- Joins the two side plates of a hoist's mast head along their rear edges and holds them parallel.
- The plates' inner faces are 51.8 mm apart. Their rear edges are arcs of 230 mm radius.
- Datum: the centre of those arcs; x forward, z up.
- The boom's tail turns between the plates, inside a 27 mm radius about x = -160, z = 133.
- The mast's flat top end lies between the plates, from x = -230, z = -13 to x = -185, z = 2.
- Touch neither of them.
- The boom's load runs in the planes of the plates. This part sees only sideways pushes, up to 300 N at a handle.
- 1,200 a year, for indoor use.

With only sideways pushes to take, thin sheet is enough: 3.04 mm S355, laser-cut as a plain strip and rolled to a curve. It is 51.8 mm wide, so it also sets the distance between the plates while they are welded.

The curve has a centreline radius of 224 mm. The outer face then lies 4.5 mm inside the plates' rear edges, which gives a ledge for a fillet weld on each side.

The strip covers 26° of arc, about 102 mm. That length fits between the two moving and fixed neighbours: the upper end stays about 19 mm clear of the boom tail's circle, and the lower end stops about 17 mm above the mast. It is powder coated together with the head.

CAD program (CadQuery, mm):

```python
"""Head strap, drawn from the middle of its upper end, not from the brief's datum.

Here the arcs' centre lies at x = 0, y = 224, and z runs across the mast head, from plate to plate.
In place the strip lies behind that centre, from 28 degrees above the horizontal down to 2 degrees above it.
"""

import cadquery as cq

THIN = 3.04
WELD_PLAY = 0.5
MAST_W = 50.8
FORK = MAST_W + 2 * WELD_PLAY
STRAP_R = 224
STRAP_ARC = 26

result = (
    cq.Workplane("YZ")
    .rect(THIN, FORK)
    .revolve(STRAP_ARC, (STRAP_R, 0, 0), (STRAP_R, 1, 0))
)
```
